When a terminal's clamping cage moves forward, a space opens behind its floor, and a wire pushed in there would not be clamped. A guard must ride with the cage and shut that space. Depths are from the inner face of the cage's floor. The cage is 10.6 mm wide inside and 14.6 mm outside, and its roof begins 13.1 mm in front, with 1 mm inner corners. Its outer edge has a notch in each 2 mm side wall, 3 mm long and 1.2 mm deep, centred 6.1 mm in front of the datum. Between that edge and the housing are 1.5 mm. With the cage fully back, the housing has a slot reaching 8.6 mm behind the datum, and its wire mouth begins 0.2 mm behind the datum at the middle; the cage travels 9.35 mm forward from there. The guard sits beside live metal and must be V0. Plan for 1.2 million a year.

The 1.5 mm gap calls for a flat plate 1.2 mm thick. It is moulded in PA6-GF30 V0, parted along its middle.

It is a fork 14.4 mm wide. Two arms lie along the cage's side walls and leave a 10.8 mm opening for wire and pin. Behind them a solid apron reaches 8.2 mm behind the floor, nearly the whole depth of the slot. Two keys, 1.8 x 2.8 mm, drop into the cage's notches with 0.1 mm of play fore and aft, so the guard follows the cage both ways and needs no fastener.

At full travel the apron's end is 9.35 mm further forward, so it has left its slot and leaves a gap of about 1.4 mm. Chamfers of 0.5 and 0.3 mm on that end lead it back in when the terminal opens. A 0.6 mm chamfer at the opening's edge leads the wire over the floor.

The part in build123d (millimetres):

```python
"""Guard. It rides on the cage's outer edge, and its apron shuts the mouth behind the floor against wire and finger.

Z points forward; with the cage fully back, the inner face of its floor lies at Z = 4.4. Y points out of the terminal; the cage's outer edge lies at Y = 25.6.
"""

from build123d import *

PLAY = 0.1
FIT = 0.2
STRIP = 2
TONGUE = 13.8
SCREW_Y = 20.8
CAGE_T = 2
CAGE_IN = 10.6
CAGE_H = 9.6
WIRE_ROOM = 9.4
COMB_ROOM = 1.7
GUARD_T, APRON, APRON_LEADS, KEY_Z, KEY_L, KEY_H = 1.2, 8.2, (0.5, 0.3), 10.5, 3, 1.2  # leads: inner and outer
TIP = TONGUE + STRIP + COMB_ROOM
CAGE_R = CAGE_T / 2
CAGE_FLOOR = TONGUE - WIRE_ROOM
CAGE_X = CAGE_IN / 2 + CAGE_T
CAGE_ROOF = TIP
CAGE_TOP = SCREW_Y + CAGE_H / 2
UPWARD = (Align.CENTER, Align.MIN)

with BuildPart() as guard:
    with BuildSketch(Plane.XZ.offset(-CAGE_TOP - PLAY)):
        with Locations((0, CAGE_FLOOR - APRON)):
            Rectangle(2 * (CAGE_X - PLAY), APRON + CAGE_ROOF - CAGE_R - CAGE_FLOOR, align=UPWARD)
        with Locations((0, CAGE_FLOOR - FIT)):
            Rectangle(CAGE_IN + 2 * PLAY, CAGE_ROOF, align=UPWARD, mode=Mode.SUBTRACT)
    extrude(amount=-GUARD_T)
    chamfer(guard.edges().filter_by(Axis.X).group_by(Axis.Y)[-1].sort_by(Axis.Z)[1], GUARD_T / 2)  # it leads the wire in
    for side, lead in enumerate(APRON_LEADS):  # they lead the apron back into its slot as the cage opens
        chamfer(guard.edges().filter_by(Axis.X).group_by(Axis.Z)[0].sort_by(Axis.Y)[-side], lead)
    with BuildSketch(Plane.XZ.offset(-CAGE_TOP - PLAY)):  # keys
        with Locations(*[(side * (CAGE_X - CAGE_T / 2), KEY_Z) for side in (1, -1)]):
            Rectangle(CAGE_T - 2 * PLAY, KEY_L - 2 * PLAY)
    extrude(amount=KEY_H + PLAY)

result = guard.part
```
